Front half of a drinks machine's tower, framing the place for the glass. 50 a year. Datum: x = 0 middle, y = 0 front face, z = 0 underside (mm).

- Below, tray and base: M3 holes at (±112, 18) and (±112, 106); conical pegs, 6 across and 1.6 high, at (±113, 28). An 8 high dam on the tray stands 3.5 behind the front face, at x = ±87 beside the bay and y = 49 behind it.
- Above, at z = 201, the head with the screen, about 2 kg: same hole and peg positions. Leads rise into it through two cable ways in its floor, 28 wide, at (±94, 44).
- Behind, at y = 111, the 240 wide pump house: M3 holes at x = ±112, z = 18.5 and 182.5. Motors and their leads reach forward to y = 60; from z = 74 up, just over each row of motors, leads run further forward and rise beside the bay to the head's cable ways.
- Bay: 155 wide, 44 deep, open in front. A pane centred on y = 40 stands in clear channels, 7.6 along y, from x = ±73 to ±79.3.
- A 10 x 2 light strip shines into each pane edge, inserted from above.
- Three leads up to 3 thick rise at the right, near (113, 94).
- Splashes; 60 °C.

Nearly everything here runs straight up, so I treat the part as one tall section and print it upright in PETG, which stands 60 °C. Walls are 3 mm, which leaves 0.5 to the tray's dam. The rear is open for the motors.

Beside the bay, each side has a recess 8 wide for the clear channel, a 5 mm light slit, and behind it a 12 x 3.5 pocket open at the top, so the strip slides down into place. The casing round it ends at x = 86.5, just inside the dam.

Posts 10 mm deep in the corners take brass M3 inserts in 4 mm holes. The front upper ledges hang from the side walls on a 45 degree slope, so they print without support. Peg seats are below, pegs on top.

The three leads lie in a duct 170 high, with a 3.5 mm mouth through which they are pressed in from the front.

CAD program (CadQuery, mm):

```python
"""Lower body. Two hollow pillars and the bay between them. The motors stand in the room behind the bay."""

import cadquery as cq

WIDTH = 240
HALF = WIDTH / 2
WALL = 3
INNER = HALF - WALL
SEAM = 0.5  # chamfer where two sections meet
SPLIT = 111  # front sections meet rear sections, so that each fits the bed
BODY_H = 201
BAY_HALF, BAY_BACK = 77.5, 44
POST, LEDGE_H = 10, 12  # posts and ledges that take the inserts
POST_X = INNER - POST / 2
PEG_D, PEG_H = 6, 1.6  # conical pegs locate each section on the one below
DUCT_Y, DUCT_H, DUCT_WALL, DUCT_MOUTH = 86, 170, 2, 3.5  # holds the leads that rise from the cellar
PEG_TRAVEL = 0.4  # pegs that span a whole print lie in slots, this much longer than wide
INSERT_D, INSERT_L = 4, 5  # M3 heat-set inserts
PANE_Y = BAY_BACK - 4
DIFFUSER_W = 7.6
DIFFUSER_T = 6.3
DIFFUSER_X = 73
CHANNEL_W, CHANNEL_T, CHANNEL_WALL = 12, 3.5, 2.5  # for a 10 mm light strip
CHANNEL_X = BAY_HALF + WALL + CHANNEL_T
MIDDLE_ROW = BODY_H / 2
RACK_SCREW_Z = 82
FRONT_POST, REAR_POST = 18, SPLIT - POST / 2

POST_FIX = [(s * POST_X, y) for s in (-1, 1) for y in (FRONT_POST, REAR_POST)]
PEGS = [(s * (POST_X + 1), FRONT_POST + POST) for s in (-1, 1)]


def block(x0, x1, y0, y1, z0, z1):
    return cq.Workplane("XY").box(x1 - x0, y1 - y0, z1 - z0, centered=False).translate((x0, y0, z0))


def block_pair(x0, x1, y0, y1, z0, z1):
    return block(x0, x1, y0, y1, z0, z1).mirror("YZ", union=True)


casing = CHANNEL_W / 2 + CHANNEL_WALL
body = (
    block(-HALF, HALF, 0, SPLIT, 0, BODY_H)
    # the upper and lower edges of both side walls
    .edges("|Y")
    .chamfer(SEAM)
    .cut(block(-INNER, INNER, WALL, SPLIT, 0, BODY_H))
    .union(block(-BAY_HALF - WALL, BAY_HALF + WALL, 0, BAY_BACK + WALL, 0, BODY_H))
    .union(block_pair(BAY_HALF, CHANNEL_X + CHANNEL_WALL, PANE_Y - casing, PANE_Y + casing, 0, BODY_H))
    .cut(block(-BAY_HALF, BAY_HALF, 0, BAY_BACK, 0, BODY_H))
)

# diffuser seat, light slit and strip channel, which opens into the head's cable way
body = (
    body.cut(block_pair(BAY_HALF, DIFFUSER_X + DIFFUSER_T + 0.2, PANE_Y - DIFFUSER_W / 2 - 0.2, BAY_BACK, 0, BODY_H))
    .cut(block_pair(BAY_HALF, CHANNEL_X, PANE_Y - 2.5, PANE_Y + 2.5, 0, BODY_H))
    .cut(block_pair(CHANNEL_X - CHANNEL_T, CHANNEL_X, PANE_Y - CHANNEL_W / 2, PANE_Y + CHANNEL_W / 2, 0, BODY_H))
)

# posts and cable duct
upper_ledges = (
    cq.Workplane("XZ", origin=(0, FRONT_POST - 5, 0))
    .polyline([(INNER, BODY_H), (INNER - POST, BODY_H), (INNER - POST, BODY_H - LEDGE_H), (INNER, BODY_H - LEDGE_H - POST)])
    .close()
    .extrude(-20)
    .mirror("YZ", union=True)
)
body = (
    body.union(block_pair(INNER - POST, INNER, SPLIT - POST, SPLIT, 0, BODY_H))
    .union(block_pair(INNER - POST, INNER, FRONT_POST - 5, FRONT_POST + 15, 0, LEDGE_H))
    .union(upper_ledges)
    .union(block(INNER - POST + 1, INNER - POST + 1 + DUCT_WALL, DUCT_Y, SPLIT - POST, 0, DUCT_H))
    .union(block(INNER - POST + 1, INNER - DUCT_MOUTH, DUCT_Y, DUCT_Y + DUCT_WALL, 0, DUCT_H))
)

insert_depth = INSERT_L + 1.5
lower_inserts = cq.Workplane("XY").pushPoints(POST_FIX).circle(INSERT_D / 2).extrude(insert_depth)
upper_inserts = cq.Workplane("XY", origin=(0, 0, BODY_H)).pushPoints(POST_FIX).circle(INSERT_D / 2).extrude(-insert_depth)
rear_inserts = (
    cq.Workplane("XZ", origin=(0, SPLIT, MIDDLE_ROW))
    .rarray(2 * POST_X, 2 * RACK_SCREW_Z, 2, 2)
    .circle(INSERT_D / 2)
    .extrude(insert_depth)
)
body = body.cut(lower_inserts).cut(upper_inserts).cut(rear_inserts)

# Each slot points to the middle of the pattern, so two prints that have shrunk unequally still go together.
peg_holes = (
    cq.Workplane("XY")
    .pushPoints(PEGS)
    .slot2D(PEG_D + 0.4 + PEG_TRAVEL, PEG_D + 0.4)
    .extrude(PEG_H + 0.2, taper=45)
)
pegs = cq.Workplane("XY", origin=(0, 0, BODY_H)).pushPoints(PEGS).circle(PEG_D / 2).extrude(PEG_H, taper=45)

result = body.cut(peg_holes).union(pegs)
```
